Close the gear case on the side of a robot's wrist, and keep its grease in.

Datum: first gear's axis, on the case's flat outer face; x toward the last gear.
- The case's outline is a 78 mm radius round the datum, running into a straight end at x = 115 that is 124 mm wide before its two corners are rounded to 12 mm.
- Gears lie 2 mm below the face, in a slot 50 mm wide, whose round ends are centred at x = 0 and 84.
- Four M6 screws at (86, ±33) and (104, ±47) pass on through the 37 mm case and clamp it to the arm behind. Four more M6 end in the case, at (-36, ±46) and (30, ±58).
- The wrist swings close to cases and guards, so nothing may stand proud.
- Grease must be changed without opening the case. Plugs are M6 × 8.
- 40 pieces a year, indoors.

A flat joint with liquid gasket seals this case, so the lid is a plate with the case's own outline, milled from 6061 in two clampings.

Its 12 mm thickness comes from the screws. Their counterbores are 6.5 mm deep, so the heads lie 0.5 mm below the face, and 5.5 mm of metal stays under them. The long screws then grip 5.5 + 37 = 42.5 mm, so an M6 × 55 has 12.5 mm of thread in the arm behind.

The outer edge is rounded to 4 mm, so that it slides off what it brushes. The screws at (104, ±47) set that radius: their counterbores end 5.5 mm from the edge, which leaves 1.5 mm of flat.

Two M6 ports go through at (21, 17) and (63, -17), on opposite sides of the gear line and both over the slot. New grease goes in at one and drives the old out at the other.

CAD program (CadQuery, mm):

```python
"""Side lid."""

import math
import cadquery as cq

CROSS_X = 84
SIDE_R = 78
SIDE_END = 115
SIDE_LID = 12
SIDE_LID_R = 4
SIDE_BOLTS, SIDE_SCREWS = [(86, -33), (86, 33), (104, -47), (104, 47)], [(-36, -46), (-36, 46), (30, -58), (30, 58)]
THREAD = {3: (0.5, 3.4, 6.5), 4: (0.7, 4.5, 8), 5: (0.8, 5.5, 10), 6: (1, 6.6, 11), 8: (1.25, 9, 15), 10: (1.5, 11, 18), 12: (1.75, 13.5, 20), 16: (2, 17.5, 26), 20: (2.5, 22, 33)}
GREASE_PLUG = (6, 8)


def polar(r, angle):
    return r * math.cos(math.radians(angle)), r * math.sin(math.radians(angle))


LID_PORTS = [(CROSS_X / 2 - 21, 17), (CROSS_X / 2 + 21, -17)]

lid = (
    cq.Workplane("XY")
    .moveTo(*polar(SIDE_R, 82))
    .lineTo(SIDE_END, 62)
    .lineTo(SIDE_END, -62)
    .lineTo(*polar(SIDE_R, -82))
    .threePointArc((-SIDE_R, 0), polar(SIDE_R, 82))
    .close()
    .extrude(SIDE_LID)
    .edges("|Z and >X")
    .fillet(12)
    .faces(">Z")
    .edges()
    .fillet(SIDE_LID_R)
)
lid = (
    lid.faces(">Z")
    .workplane(origin=(0, 0, SIDE_LID))
    .pushPoints(SIDE_BOLTS + SIDE_SCREWS)
    .cboreHole(THREAD[6][1], THREAD[6][2], 6 + 0.5)
)
lid = (
    lid.faces(">Z")
    .workplane(origin=(0, 0, SIDE_LID))
    .pushPoints(LID_PORTS)
    .hole(GREASE_PLUG[0])
)

result = lid
```
